Design the piece that hangs a depth camera and a small sensor housing under the nose of a quadcopter. Datum is the middle of the camera's back, x rearward, z up, in mm.

The camera is 109 wide, 24 high and 53 g, with M2.5 threads 4.6 deep in its back at (y, z) = (-50, 0), (48, -7.5) and (48, 7.5). The frame's plate lies at z = 15.5; two M3 screws come down through it at x = 4.5, y = ±23.3. The sensor housing, 85 x 22 with round ends, is centred at x = 4 and fixed from below, at z = -12, by 2.2 tapping screws at y = ±37.5. Its open top needs a cover behind the camera. Two leads with plugs already fitted come up from it at x = 9, y = -12 and 15.

Load is about 3 N in a hard climb. We build 300 a year.

Three units meet here at right angles, and 300 a year don't pay for a mould, so it is printed in PETG. It is built up from the camera's face, which lies flat on the bed. The layers then run upright in use, and the weight pulls along them.

The back is a 3 mm plate with the camera's own outline. M2.5 x 6 screws pass through it and reach 3 mm into the camera. Two blocks rise to the frame and hold M3 heat-set inserts, since screws in bare plastic would wear out with repeated removal. Gussets 20 mm long run back under the frame's plate and stop the camera from nodding.

A 3 mm shelf closes the sensor housing, with posts at its ends drilled 1.7 mm for the tapping screws. The leads get slots 5 mm wide, open to the rear, so each is laid in with its plug on.

The part in FreeCAD (millimetres):

```python
"""Camera bracket."""

import FreeCAD as App
import Part
from FreeCAD import Vector

SIDES = (-1, 1)
M3_HOLE, M25_HOLE = 3.2, 2.7
INSERT_HOLE = 4
PLATE_Z = 62.5
CAMERA_Z = 47
CAMERA_L = 109
CAMERA_H = 24
CAMERA_R = 8
CAMERA_SCREWS = ((-50, 0), (48, -7.5), (48, 7.5))
BRACKET_T, HANGER_X, HANGER_Y, HANGER_D, HANGER_H, GUSSET_L, GUSSET_Y, GUSSET_T, SHELF_T = 3, 4.5, 23.3, 8, 8, 20, 20.5, 2.5, 3
POD_X = 4
POD_L = 85
POD_W = 22
POD_SCREW_Y = 37.5
POD_BOSS = 6.5
POD_PILOT = 1.7
SHELF_SLOT_X, SHELF_SLOT_YS, SHELF_SLOT_W = 9, (-12, 15), 5  # open to the rear: a lead is laid in with its plug on


def block(x0, x1, y0, y1, z0, z1):
    """A box between its six faces."""
    return Part.makeBox(x1 - x0, y1 - y0, z1 - z0, Vector(x0, y0, z0))


def disc(d, z0, z1, at=((0, 0),)):
    """Upright cylinders between two heights."""
    return [Part.makeCylinder(d / 2, z1 - z0, Vector(x, y, z0)) for x, y in at]


def notches(width, z0, z1, at):
    """Round-ended notches that run from these places out to a plate's edge."""
    return disc(width, z0, z1, at) + [block(x, x + 2 * width, y - width / 2, y + width / 2, z0, z1) for x, y in at]


top, low = PLATE_Z - CAMERA_Z, -CAMERA_H / 2
hangers, posts = [(HANGER_X, s * HANGER_Y) for s in SIDES], [(POD_X, s * POD_SCREW_Y) for s in SIDES]

end_y = (POD_L - POD_W) / 2
shelf = block(POD_X - POD_W / 2, POD_X + POD_W / 2, -end_y, end_y, low, low + SHELF_T)
shelf = shelf.fuse(disc(POD_W, low, low + SHELF_T, [(POD_X, s * end_y) for s in SIDES])).removeSplitter()
shelf = shelf.cut(block(-POD_W, 0, -POD_L, POD_L, low, top))

plate = block(0, BRACKET_T, -CAMERA_L / 2, CAMERA_L / 2, low, -low)
plate = plate.makeFillet(CAMERA_R, [e for e in plate.Edges if abs(e.Length - BRACKET_T) < 1e-6])

solids = [shelf, block(0, BRACKET_T, -HANGER_Y - HANGER_D / 2, HANGER_Y + HANGER_D / 2, 0, top)]
for s in SIDES:
    corners = [(1, top), (1, top - GUSSET_L), (BRACKET_T, top - GUSSET_L), (GUSSET_L, top - 2), (GUSSET_L, top)]
    points = [Vector(x, s * GUSSET_Y - GUSSET_T / 2, z) for x, z in corners]
    solids.append(Part.Face(Part.makePolygon(points + points[:1])).extrude(Vector(0, GUSSET_T, 0)))
    solids.append(block(1, HANGER_X, s * HANGER_Y - HANGER_D / 2, s * HANGER_Y + HANGER_D / 2, top - HANGER_H, top))
    solids.append(block(1, POD_X, s * POD_SCREW_Y - POD_BOSS / 2, s * POD_SCREW_Y + POD_BOSS / 2, low, -low))
solids += disc(HANGER_D, top - HANGER_H, top, hangers)
solids += disc(POD_BOSS, low, -low, posts)
bracket = plate.multiFuse(solids).removeSplitter()

cuts = disc(INSERT_HOLE, top - 4, top, hangers)
cuts += disc(M3_HOLE, top - 6.8, top, hangers)
cuts += disc(POD_PILOT, low, low + 9, posts)
for y, z in CAMERA_SCREWS:
    cuts.append(Part.makeCylinder(M25_HOLE / 2, 2 * BRACKET_T, Vector(-BRACKET_T / 2, y, z), Vector(1, 0, 0)))
cuts += notches(SHELF_SLOT_W, low, low + SHELF_T, [(SHELF_SLOT_X, y) for y in SHELF_SLOT_YS])

result = bracket.cut(cuts).removeSplitter()
Part.show(result)
```
